Seal the lid of a control box that sits under a machine's hood.

- The box's rim is a flat aluminium frame, 300 x 230 mm outside and 22 mm wide.
- The lid is a flat aluminium sheet, 3 mm thick, of the same outside size.
- Six M5 screws with an O-ring under the head hold it, at 0 and ±139 mm along the box and ±104 mm across it. They pass through the sealing face into threaded holes that go right through the frame and open into the box.
- The frame's inner corners are rounded to 8 mm.
- Rain, hose water, dust and engine heat reach the joint. Oil may splash its outer edge when a hose is changed.
- The lid comes off for fuses, and the seal should survive that many times.
- 60 a year, plus spares.

A flat ring that copies the rim is the easiest seal to replace, and it can't be fitted wrongly. At 60 a year it is laser-cut from 2 mm sheet of soft closed-cell EPDM sponge, with no die to pay for.

The ring is 22 mm wide. The 12.5 mm holes round the screws run along its middle and leave 4.75 mm of sponge on each side, so water has to cross 4.75 mm before it reaches a screw. From there it could follow the thread into the box, so the outer land has to seal alone. The O-rings close the way in from above.

Squeezed by a fifth, to 1.6 mm, the 2 mm sheet takes up small waves in frame and lid and still springs back when the lid is opened. Solid EPDM would be too hard: at 60 Shore A it needs at least 0.9 MPa for that squeeze, which is 18 kN over the ring's 20,400 mm², or 20 N per mm of rim between the screws. Reckoned as a strip 50 mm wide and clamped at the screws, the lid would bow by over 2 mm under that load, even between screws 139 mm apart. It would lift until hardly any squeeze was left. Soft sponge needs only about 0.04 MPa, or 0.9 N per mm. EPDM stands weather and heat well. Mineral oil swells it, so a soaked gasket has to be changed.

With only the six screws, the longest gap between them would be 208 mm, at the short ends. The sponge's full 0.9 N per mm would bow the lid there by about 0.5 mm, but it pushes less as the lid lifts, so the bow would settle at 0.5 / (1 + 0.5 / 0.4), or about 0.2 mm. If the lid tilts at the corner screws, it would be nearer 0.35 mm. Of the 0.4 mm of squeeze that would leave 0.2 mm at best and 0.05 mm at worst, which waves in frame and lid can use up. So the ring has holes for two more screws, at ±139 mm along the box and 0 across it. The designer of frame and lid is asked for an M5 thread in the frame and a 5.5 mm hole in the lid at both places. Until these are made, the joint can leak at the short ends. With them the longest gap is 139 mm, on the long sides, and that is where leakage should be tested first. The bow there is about 0.1 mm, or 0.15 mm if the lid tilts at the corner screws, which leaves at least 0.25 mm of squeeze.

Sponge alone can't keep the screws from crushing it, either. At only 1 N m an M5 screw pulls with about 1 kN, and the right squeeze takes about 0.1 kN a screw. So a plain M6 washer, 12 mm across and 1.6 mm thick, lies round each screw as a stop, and the ring's holes are 12.5 mm to take it. The frame's designer is asked to have the eight washers glued to the frame, so that none drops into the box when the lid comes off for fuses.

The part in CadQuery (millimetres):

```python
"""Box gasket."""

import cadquery as cq

SIDES = (1, -1)  # left, right
BOX = (300, 230, 105)
BOX_SCREWS, GASKET = [(u, s * 104) for u in (-139, 0, 139) for s in SIDES] + [(s * 139, 0) for s in SIDES], 2  # the lid squeezes the gasket by a fifth
STOP_HOLE = 12.5  # round each screw: it takes a washer 12 x 1.6, glued to the frame, on which the lid stops


def oblong(width, height, t, r):
    return (
        cq.Workplane("XY")
        .rect(width, height)
        .extrude(t)
        .edges("|Z")
        .fillet(r)
    )


def box_ring(t, screw_hole):
    window = oblong(BOX[0] - 2 * 22, BOX[1] - 2 * 22, t, 8)
    return (
        oblong(BOX[0], BOX[1], t, 3)
        .cut(window)
        .faces(">Z")
        .workplane(origin=(0, 0, 0))
        .pushPoints(BOX_SCREWS)
        .hole(screw_hole)
    )


def make_box_gasket():
    return box_ring(GASKET, STOP_HOLE)


result = make_box_gasket()
```
